- Job: the upper rear side cover of a floor-standing machine, on the left. It closes the flank and reaches in over the roof's edge.
- Axes: x outward from the centre plane, y rearward, z up from the floor.
- Outside: flank at x = 400. The roof is an arc of radius 2,572 about (y 2,030, z -472).
- Neighbours' edges: side cover in front, y = 1,153; lower panel, z = 747; rear hood, y = 1,846; roof panel, x = 298.
- A door fills the lower rear corner from y = 1,560 and up to z = 1,217. It has to open freely. The leaves of its upper hinge, 3 mm thick, pass out through the seam in front of it, at y = 1,556.5 to 1,559.5 and z = 1,127 to 1,181.
- Frame inside: outer faces at x = 381.
- Must look finished from outside, with no screws in the flank, and come off for service.
- Indoors; people lean on it.
- 150 a year.

This is a curved panel about 690 mm long and 1,340 mm tall, made 150 times a year. I form it from ABS, 4 mm thick, in a hollow tool: the tool touches the outside, so the visible face and its edges come out true.

It leaves the tool sideways. The strip over the roof therefore falls by 3 degrees toward the flank, and the rims lean by 1.5 degrees. A 60 mm shoulder joins roof and flank, so the sheet isn't drawn thin at a corner.

The front and lower edges turn in by 7 mm, with radii of 9 and 7.5 mm, which stiffens them and hides the sheet's cut edge. The rear edge is trimmed plain at y = 1,844. The corner for the door is cut out with a seam of 4 mm in front of it and 2 mm above. The hinge's leaves take 3 mm of the front seam, which leaves 0.5 mm between them and this cover's edge at y = 1,556. That is too little: trimming and fitting can shift the edge by as much, and it would then rub on the hinge. The edge must be cut back there by 2 mm, to y = 1,554 from z = 1,125 to 1,183, which leaves 2.5 mm. Between flank and frame, 15 mm remains for fixings glued inside.

The part in CadQuery (millimetres):

```python
"""Rear shell left: drawn as the right one and then mirrored, so its flank stands at x = -400."""

import math
import cadquery as cq

HALF = 400
SKIN = 4
DRAFT, RIM_DRAFT = 3, 1.5
GAP = 2  # between panels
ROOF = ((2030, -472), 2572)
SHOULDER_R = 60
RIM_R, SEAM_R, RIM_DEPTH = 9, 7.5, 7
WRAP_X = 300  # the side shells reach in over the roof to here
WAIST_Z = 748
SEAM_Y, BAG_SEAM_Y = 1155, 1558
HOOD_Y = 1845
DOOR_TOP = 1217
RIGHT = (1, 0, 0)
FORE = (0, -1, 0)
DOWN = (0, 0, -1)


def tan(degrees):
    return math.tan(math.radians(degrees))


def span(x0, x1, y0, y1, z0, z1):
    return cq.Workplane("XY", origin=(x0, y0, z0)).box(x1 - x0, y1 - y0, z1 - z0, centered=False)


def drum(arc, grow, x0, x1, draft):
    """The round body of an arc, along x; it narrows toward x1."""
    radius, length = arc[1] + grow, x1 - x0
    cone = cq.Solid.makeCone(
        radius, radius - length * tan(draft), length, cq.Vector(x0, *arc[0]), cq.Vector(*RIGHT)
    )
    return cq.Workplane(obj=cone)


def flank(inset):
    """The right flank and its shoulder, inset from the outside and reaching as far in past WRAP_X."""
    return (
        drum(ROOF, inset * tan(DRAFT) - inset, WRAP_X - inset, HALF - inset, DRAFT)
        .intersect(span(0, HALF, 150, 1900, 0, 2200))
        .faces(">X")
        .edges("%CIRCLE")
        .fillet(SHOULDER_R - inset)
    )


def past_rim(y, z, way):
    """All beyond a side shell's rim, which looks that way and leans toward the flank."""
    way = cq.Vector(*way)
    plane = cq.Plane(
        origin=(HALF - RIM_DEPTH, y, z),
        xDir=way.cross(cq.Vector(*RIGHT)),
        normal=way + cq.Vector(tan(RIM_DRAFT), 0, 0),
    )
    return cq.Workplane(plane).rect(6000, 6000).extrude(3000)


def rear_side(inset):
    return (
        flank(inset)
        .cut(past_rim(SEAM_Y + 1.5 * GAP + inset, 0, FORE))
        .cut(past_rim(0, WAIST_Z + GAP / 2 + inset, DOWN))
        # the fore rim, but for its foot and the corner with the lower rim
        .faces("<Y")
        .edges("not(<X or <Z)")
        .fillet(RIM_R - inset)
        # the lower rim, but for its foot and its two ends
        .faces("<Z")
        .edges("not(<X or <Y or >Y)")
        .fillet(SEAM_R - inset)
    )


def make_rear_shell_right():
    return (
        rear_side(0)
        .intersect(span(0, 500, 0, HOOD_Y - GAP / 2, 0, 2200))
        .cut(rear_side(SKIN))
        .cut(flank(RIM_DEPTH))
        .cut(span(0, 500, BAG_SEAM_Y - GAP, 2000, 0, DOOR_TOP + GAP))  # the bag door's place
    )


result = make_rear_shell_right().mirror("YZ")
```
